Design the jaw that stands still on a pair of locking C-clamp pliers. The datum is the moving jaw's pivot; +Y points forward and the work lies toward −X.

1. It is fixed for good between two hardenable sheet cheeks, 6.4 mm apart, with a 6 mm rivet at (14.3, 21.5). The frame's back, outer face at x 21.5, is open from y 12 forward.
2. The moving jaw turns between the same cheeks. When shut, its edge runs through (−13, 29), (−1, 19) and (10, 1).
3. A pad hangs on a 5.5 mm rivet at (9.7, 111.1). Its ears are 6.7 mm apart and the back of its face is 10.5 mm from the rivet. From square to the work, which is 1.2° off −X on the throat side, it must turn 27° toward the throat and 15° outward, then stop, and its rivet must not carry the clamping force.
4. The work pushes the pad toward +X with 2 kN, and reaches 60 mm in from the pad's middle.
5. Spatter and dust. 100,000 a year.

A C-shaped arm loaded in its own plane suits flat plate: C45, blanked, drilled, and hardened after brazing. A thickness of 6.3 mm leaves 0.05 mm a side between the cheeks, which is what the braze wants.

The arm goes round the throat about 20 mm wide. At the inner corner the force is 74 mm away and the section 20.5 mm deep: 2,000 × 74 / (6.3 × 20.5² / 6) = about 340 MPa, comfortable for hardened C45.

The moment at the root is too much for one rivet, so the root spreads over the cheeks as far as the moving jaw allows, to give the braze area. A heel hooks behind the frame's back and helps to stop the jaw tipping. The root's rear edge lies at y 13.5, so the 1.2 mm rounding inside the hook starts at y 12.3, clear of the back's edge at y 12. With the rear edge at y 12.5 the rounding would start at y 11.3, the back would cut 0.2 mm into it, and the rivet holes, with 0.1 mm of play, wouldn't line up.

The tip is a 10.4 mm radius about the pad's rivet, 0.1 mm short of the pad's back. The rivet hole is 5.9 mm, so the tip touches before the rivet is loaded. Flanks at 25.5° and 14° stop the pad.

The model, in CadQuery:

```python
"""Fixed jaw."""

from math import asin, cos, degrees, radians, sin, tan
import cadquery as cq

A = cq.Vector(0, 0)
HOLE_PLAY = 0.1
BRAZE_GAP, SIDE_PLAY = 0.05, 0.2  # on each side of what is brazed, and of what turns between two cheeks
PLATE = 6  # moving jaw and link
FORK = PLATE / 2 + SIDE_PLAY  # half the room between two cheeks
FIXED_JAW_T, JAW_EDGE_R = 2 * (FORK - BRAZE_GAP), 0.4
REACH = 111.5
FIXED_TIP_ANGLE = 85
TIP_R, TIP_HALF = 10.4, 8.7  # the round end bears on the pad's back
TIP_OUT, TIP_IN = 14, 25.5  # where it runs into the flanks that stop the pad, outward and toward the throat
ROOT_RIVET = cq.Vector(14.3, 21.5)
SHEET = 2
CHEEK = FORK + SHEET
BACK_X = 21.5
PAD_FACE = 12
PAD_SHEET = 1.5
PAD_FORK = FIXED_JAW_T / 2 + SIDE_PLAY
PAD_PLAY = 0.4  # loose on its rivet, so that the jaw's tip takes the load and the ears don't
FRAME_RIVET = (6, 9.5, 2.2, 2 * CHEEK)
PAD_RIVET = (5.5, 9.5, 2.2, 2 * (PAD_FORK + PAD_SHEET))


def polar(length, angle):
    return cq.Vector(length * cos(radians(angle)), length * sin(radians(angle)))


def placed(where, corners):
    """Corners (x, y, radius), moved there."""
    return [(*(where * cq.Location(cq.Vector(x, y))).toTuple()[0][:2], r) for x, y, r in corners]


def arc_corner(centre, r, start, end):
    """The corner whose rounding is the arc about that centre between two angles."""
    return (*(centre + polar(r / sin(radians(90 - (end - start) / 2)), (start + end) / 2)).toTuple()[:2], r)


def off_arc(centre, r, angle, length, rounding):
    """A corner that far along the tangent at one end of such an arc."""
    return (*(centre + polar(r, angle) + polar(length, angle + 90)).toTuple()[:2], rounding)


def tip(first, last):
    """The corners of a jaw's round end between its two flanks."""
    left, right = ((TIP_HALF - TIP_R * sin(radians(a))) / cos(radians(a)) for a in (first, last))
    return [off_arc(A, TIP_R, first, left, 1.5), arc_corner(A, TIP_R, -last, first), off_arc(A, TIP_R, -last, -right, 1.5)]


FIXED_TIP = polar(REACH, FIXED_TIP_ANGLE)
TIP_LEAN = degrees(asin(PAD_FACE / REACH))  # turns each tip square to the work when the pads meet
FIXED_TIP_AT = cq.Location(FIXED_TIP, cq.Vector(0, 0, 1), FIXED_TIP_ANGLE + 90 + TIP_LEAN)
FIXED_JAW = [*placed(FIXED_TIP_AT, tip(TIP_IN, TIP_OUT)), (53.5, 122.5, 16), (70.5, 38.5, 11), (31, 14, 14),
             (26, 2.5, 2.2), (BACK_X, 5, 2.2),  # heel
             (BACK_X, 13.5, 1.2), (10, 13.5, 10), (-8.5, 29, 2), (4, 32.7, 30), (19, 35, 5),  # root, which fills the cheeks in front of the moving jaw; its first rounding clears the back's edge at y 12
             (47.5, 47.5, 6), (35, 107.5, 9)]
FIXED_JAW_HOLES = [(ROOT_RIVET, FRAME_RIVET[0] + HOLE_PLAY), (FIXED_TIP, PAD_RIVET[0] + PAD_PLAY)]


def rounded(corners):
    """A closed outline through corners (x, y, radius)."""
    outline = cq.Workplane("XY")
    points = [cq.Vector(x, y) for x, y, _ in corners]
    for i, (_, _, r) in enumerate(corners):
        corner = points[i]
        back = (points[i - 1] - corner).normalized()
        ahead = (points[(i + 1) % len(points)] - corner).normalized()
        half = back.getAngle(ahead) / 2
        start = corner + back * (r / tan(half))
        middle = corner + (back + ahead).normalized() * (r / sin(half) - r)
        end = corner + ahead * (r / tan(half))
        outline = outline.lineTo(start.x, start.y) if i else outline.moveTo(start.x, start.y)
        outline = outline.threePointArc((middle.x, middle.y), (end.x, end.y))
    return outline.close()


corners = FIXED_JAW
thickness = FIXED_JAW_T
holes = FIXED_JAW_HOLES
edge_r = JAW_EDGE_R

blank = rounded(corners).extrude(thickness / 2, both=True)
if edge_r:
    blank = blank.faces("|Z").edges().fillet(edge_r)
for at, d in holes:
    blank = blank.faces(">Z").workplane(origin=at.toTuple()).hole(d)

result = blank
```
